- Ties two neighbouring cast blocks of a motion platform's frame and keeps them upright.
- Datum: the beam's middle, on the plane of the blocks' flat lugs. x runs along the beam, y toward the frame's centre.
- The lugs start at x = ±88 mm. Each has M8 threads at x 101, 118, 135 and 157, with y −10, +13, −10 and +13. Two 6 mm dowels stand 6 mm proud at (118, −10) and (138, +13). The other end mirrors this.
- The dowels' spacing varies by up to 0.03 mm.
- Below hangs an air-leg bracket: four M8 screws from underneath at x ±15 and ±45, y +14. It bears 1,450 N downward, 118 mm outside the beam's middle line.
- On top lies an equipment plate: M6 screws at x ±91, y +12. An M5 earth screw enters from below at (75, +20).
- Each lug joint sees up to 300 N m, tipping the block.
- Beyond x = ±144 mm, motors overhang 64 mm above the datum.
- 300 a year, indoors.

The 300 N m that tips each block bends the beam on its flat, so thickness counts most. A 60 × 20 mm section of 6061-T6 sees about 95 MPa at the first counterbored hole, well under its yield of some 240 MPa. The bracket's load adds a twist of 171 N m, shared by two ends: about 13 MPa of shear.

The beam is 340 mm long and laps 82 mm of each lug, enough for all four screws. Their heads are sunk 8 mm.

Two round holes per end would jam when the dowel spacing varies. So the inner dowel has a hole, and the outer one a 7 × 6.04 mm slot along the line between them. The slot gives way lengthwise and still fixes the angle.

Flat bar already has the right section, so the beam is sawn to length. The dowels' holes and slots are all made in one set-up, because they set the blocks to each other. The bracket, plate and earth screws have threads cut in the bar.

CAD program (build123d, mm):

```python
"""Tie beam. The origin is at the frame's centre, so the brief's datum lies at (0, -276, 0)."""

import math
from build123d import *

SIDES = (1, -1)
CLEAR = {3: 3.4, 4: 4.5, 5: 5.5, 6: 6.6, 8: 9, 10: 11}
UP = (Align.CENTER, Align.CENTER, Align.MIN)


def both(points):
    """Points and their mirror images across x = 0."""
    return [(s * p[0], *p[1:]) for p in points for s in (SIDES if p[0] else (1,))]


DOWEL_SLOT = (7, 6.04)  # length and width; the inner dowel sets the place of the beam's end, the outer only clocks it
BEAM_L, BEAM_W, BEAM_H, BEAM_Y = 340, 60, 20, -276
BEAM_SCREWS, BEAM_DOWELS = both([(101, -286), (118, -263), (135, -286), (157, -263)]), both([(118, -286), (138, -263)])  # sunk from above, where a driver reaches them
BEAM_PILOTS = BEAM_DOWELS[:2]  # at each end the inner dowel stands in a hole, the outer in a slot along the line between them
BEAM_SLOTS = [((x, y), math.degrees(math.atan2(y - v, x - u))) for (u, v), (x, y) in zip(BEAM_PILOTS, BEAM_DOWELS[2:])]
BEAM_SINK = 8
BEAM_SINK_D = 14
BEAM_DOWEL_HOLE = 8
HANGER_SCREWS = both([(15, -262), (45, -262)])
BAY_SCREWS = both([(91, -264)])
BEAM_EARTH = (75, -256)


def beam_slot(place, angle):
    with BuildSketch() as slot:
        with Locations(place):
            SlotOverall(*DOWEL_SLOT, rotation=angle)
    return slot.sketch


with BuildPart() as beam:
    with Locations((0, BEAM_Y)):
        Box(BEAM_L, BEAM_W, BEAM_H, align=UP)
    with Locations((0, 0, BEAM_H)):
        with Locations(*BEAM_SCREWS):
            CounterBoreHole(CLEAR[8] / 2, BEAM_SINK_D / 2, BEAM_SINK)
        with Locations(*BAY_SCREWS):
            Hole(3)
        with Locations(*HANGER_SCREWS):
            Hole(4)
        with Locations(BEAM_EARTH):
            Hole(2.5)
    with Locations(*BEAM_PILOTS):
        Cylinder(3, BEAM_DOWEL_HOLE, align=UP, mode=Mode.SUBTRACT)
    for slot in BEAM_SLOTS:
        extrude(beam_slot(*slot), BEAM_DOWEL_HOLE, mode=Mode.SUBTRACT)

result = beam.part
```
